Each joint of a walking exoskeleton has its own controller board, which needs a housing on the joint's flat outer plate. Datum: middle of the board; X, Y along it, in mm.

- Board 51.6 × 61.6 × 1.6, with 3.2 holes at (±20, 0). Solder tails stand 3 below it.
- Two M3 screws, 35 long, pass lid, board and housing at those holes and reach 4 into the plate.
- The lid is 2 thick. Its posts press on the board 22.4 below its inner face.
- Plugs, 11 high from the board's top face, go in from outside: 28 wide at the +Y edge about X 7; 17.5 wide at the −Y edge about X −10; 10.5 wide at the +X edge about Y −19.
- Nothing live on the board may touch the aluminium plate.
- Knocks from door frames and bars; dry rooms.
- 12 a year, and the board's layout may still change.

Twelve a year with a layout that may change rules out a mould, so the box is printed in PETG, which is tough and insulates. It prints floor down; the plug windows need support.

The screws fix the height. Of their 35 mm, 4 are in the plate, so plate to lid top is 31 mm. Taking off the 2 mm lid, the 22.4 mm posts and the board leaves the board's underside 5 mm above the plate. The floor is 1.8 mm, and 3.2 mm remain for solder tails.

Outside the box is 56 × 66 mm with 1.8 mm walls, which leaves the board 0.4 mm all round. The board rests on a 1.2 mm ledge along its edges and on two 7 mm bosses round the screws. The lid's posts press right above these bosses, so the screws clamp the board without bending it.

Each window is 0.4 mm larger than its plug on every side. The corners are rounded to 3 mm.

The model, in OpenSCAD:

```openscad
// Box. X and Y run from the middle of the board; z = 0 is the underside, which lies on the joint's plate.

$fn = 96;

CLEAR_3 = 3.4;
WINDOW_PLAY = 0.4;
BOX = [56, 66, 31];
BOX_WALL = 1.8;
BOX_CORNER = 3;
LID_T = 2;
BOX_SCREWS = [[-20, 0], [20, 0]];
POST_D = 7;
BOARD = [51.6, 61.6];
BOARD_T = 1.6;
BOARD_Z = 5;
BOARD_CORNER = 1.5;
LEDGE = 1.2;

// 17 A (Weidmueller BL/SL 3.50)
PITCH = 3.5;
PLUG_HIGH = 11;

// poles, place on the board, turn
SOCKETS = [
    [8, [7, BOARD[1] / 2], 0],      // Motor
    [5, [-10, -BOARD[1] / 2], 180], // Bus
    [3, [BOARD[0] / 2, -19], -90],  // Service
];

width = BOX[0];
height = BOX[1];
depth = BOX[2];

module rounded_rectangle(w, h, r) {
    offset(r = r)
        square([w - 2 * r, h - 2 * r], center = true);
}

module through(diameter) {
    cylinder(d = diameter, h = 400, center = true);
}

// On the board: the mouth of a plug-in terminal, which opens toward +Y.
module socket_place(socket) {
    translate([socket[1][0], socket[1][1], BOARD_T])
        rotate([0, 0, socket[2]])
            children();
}

module window(poles) {
    w = poles * PITCH + 2 * WINDOW_PLAY;
    translate([-w / 2, 0, -WINDOW_PLAY])
        cube([w, 2 * BOX_WALL, PLUG_HIGH + 2 * WINDOW_PLAY]);
}

difference() {
    linear_extrude(depth - LID_T)
        rounded_rectangle(width, height, BOX_CORNER);

    translate([0, 0, BOARD_Z])
        linear_extrude(depth)
            rounded_rectangle(width - 2 * BOX_WALL, height - 2 * BOX_WALL, BOX_CORNER - BOX_WALL);

    // under the board, which lies on a ledge and two bosses
    translate([0, 0, BOX_WALL])
        linear_extrude(depth)
            difference() {
                rounded_rectangle(BOARD[0] - 2 * LEDGE, BOARD[1] - 2 * LEDGE, BOARD_CORNER);
                for (p = BOX_SCREWS)
                    translate(p)
                        circle(d = POST_D);
            }

    for (socket = SOCKETS)
        translate([0, 0, BOARD_Z])
            socket_place(socket)
                window(socket[0]);

    for (p = BOX_SCREWS)
        translate(p)
            through(CLEAR_3);
}
```
